Datum: the outer face, toward the circuit board; depths run into the motor.
- End plate of a robot joint's motor. It carries rear bearing, brake and board.
- Motor housing: 82 mm outside, 70.05 mm bore, end face at 3 mm depth. Four M3 tie screws on a 76 mm circle, at 45°.
- Bearing 17 × 26 × 5, thrust about 130 N both ways.
- Brake: 48 mm body, with a 26 mm spigot 1 mm long that faces the bearing; three M2.5 screws on 43 mm, first at 0°. Its mounting face lies at 3 mm depth.
- Board: three M2.5 posts on 56 mm, at 60°, 180° and 300°.
- Motor leads leave at 30 mm radius, 90°.
- A 3 mm pin in the surrounding 83 mm bore reaches in to 39.4 mm radius at 0° and must pass.
- Windings start at 5.5 mm depth outside 53.6 mm diameter, magnets at 9.5 mm outside 40 mm, the rotor's drum at 11 mm.
- 1,200 a year.

The bearing must run true to the motor's bore, so pilot and bearing seat are turned from 6061 bar. The rim is 82 × 3 mm, and a 70.02 mm pilot enters the housing by 1.5 mm.

The bearing is trapped between two stops. A 1 mm lip with a 23 mm hole holds it on the motor's side, and the brake's spigot on the other. The pocket is 6.1 mm deep for 5 mm of bearing and 1 mm of spigot, which leaves 0.1 mm of play. The lip's root sees 130 N / (π × 26 × 1) = 1.6 MPa in shear. The bearing presses at most 1.5 mm from the root, so bending gives up to 6 × 130 × 1.5 / (π × 26 × 1²) = 14 MPa; 6061-T6 yields at about 275 MPa.

The brake sinks into a 48.5 mm recess, 3 mm deep, which shortens the joint. The metal behind it bulges inward to 52 mm diameter and 7 mm depth, inside the windings and short of the magnets. The bearing's 32 mm boss ends at 10.1 mm depth, 0.9 mm before the drum.

A 6 mm hole lets the leads out, and a 6 mm notch in the rim lets the pin pass.

The part in CadQuery (millimetres):

```python
"""Large rear flange."""

import math
import cadquery as cq

FIT = 0.03
KEY_WAY_D = 6
LEAD = 0.3  # lead-in chamfers
BALL_OD = 26
BALL_W = 5
BALL_PLAY = 0.1
LIP_D = 23
BOSS_D = 32
FLANGE_T = 3
PILOT = 1.5
BRAKE_SEAT = 4
BRAKE_SPIGOT = 1
STANDOFF_R = 28

seat_d = 83  # bore of the shells
spline_pcd = 62
stator_d = 70
lead_hole_r = 30
brake_d = 48
brake_sink = 3  # into the rear flange

flange_d = spline_pcd + 8
tie_pcd = flange_d + 6
case_d = flange_d + 12
brake_pcd = brake_d - 5


def chamfered(profile):
    """The corners (r, z) of a profile whose points may carry a chamfer as a third number."""
    points = []
    for before, (r, z, *size), after in zip(profile[-1:] + profile[:-1], profile, profile[1:] + profile[:1]):
        for other in (before, after) if size else ():
            share = size[0] / math.dist((r, z), other[:2])
            points.append((r + (other[0] - r) * share, z + (other[1] - z) * share))
        if not size and (r, z) not in points:
            points.append((r, z))
    return points


STATOR_PLAY = 0.05  # for the adhesive


def rear_flange_profile():
    """z = 0 is the face that carries the board; z points away from the motor, so depths are negative. The rear bearing lies between its lip and the brake's spigot, and takes the gear's thrust both ways."""
    rim, pilot, inside = case_d / 2, (stator_d + STATOR_PLAY - FIT) / 2, -FLANGE_T - PILOT
    lip = -brake_sink - BRAKE_SPIGOT - BALL_PLAY - BALL_W
    recess, floor = brake_d / 2 + 0.25, -brake_sink - BRAKE_SEAT
    dish = [(BOSS_D / 2, floor), (brake_d / 2 + 2, floor, LEAD), (brake_d / 2 + 2, inside)]
    hollow = [(recess, 0, LEAD), (recess, -brake_sink)]
    return [(BOSS_D / 2, lip - 1, LEAD), *dish, (pilot, inside, LEAD), (pilot, -FLANGE_T), (rim, -FLANGE_T), (rim, 0, LEAD), *hollow,
            (BALL_OD / 2, -brake_sink, LEAD), (BALL_OD / 2, lip), (LIP_D / 2, lip), (LIP_D / 2, lip - 1)]


LEAD_HOLE = 6

flange = (
    cq.Workplane("XZ")
    .polyline(chamfered(rear_flange_profile()))
    .close()
    .revolve(360, (0, 0, 0), (0, 1, 0))
    .copyWorkplane(cq.Workplane("XY"))
    # tie screws
    .polarArray(tie_pcd / 2, 45, 360, 4)
    .hole(2 * 1.7)
    # board posts
    .polarArray(STANDOFF_R, 60, 360, 3)
    .hole(2 * 1.25)
    # brake screws
    .polarArray(brake_pcd / 2, 0, 360, 3)
    .hole(2 * 1.25)
    # motor leads
    .pushPoints([(0, lead_hole_r)])
    .hole(LEAD_HOLE)
    # the rim's notch, which lets the pin in the surrounding bore pass
    .pushPoints([(seat_d / 2, 0)])
    .hole(KEY_WAY_D)
)

result = flange
```
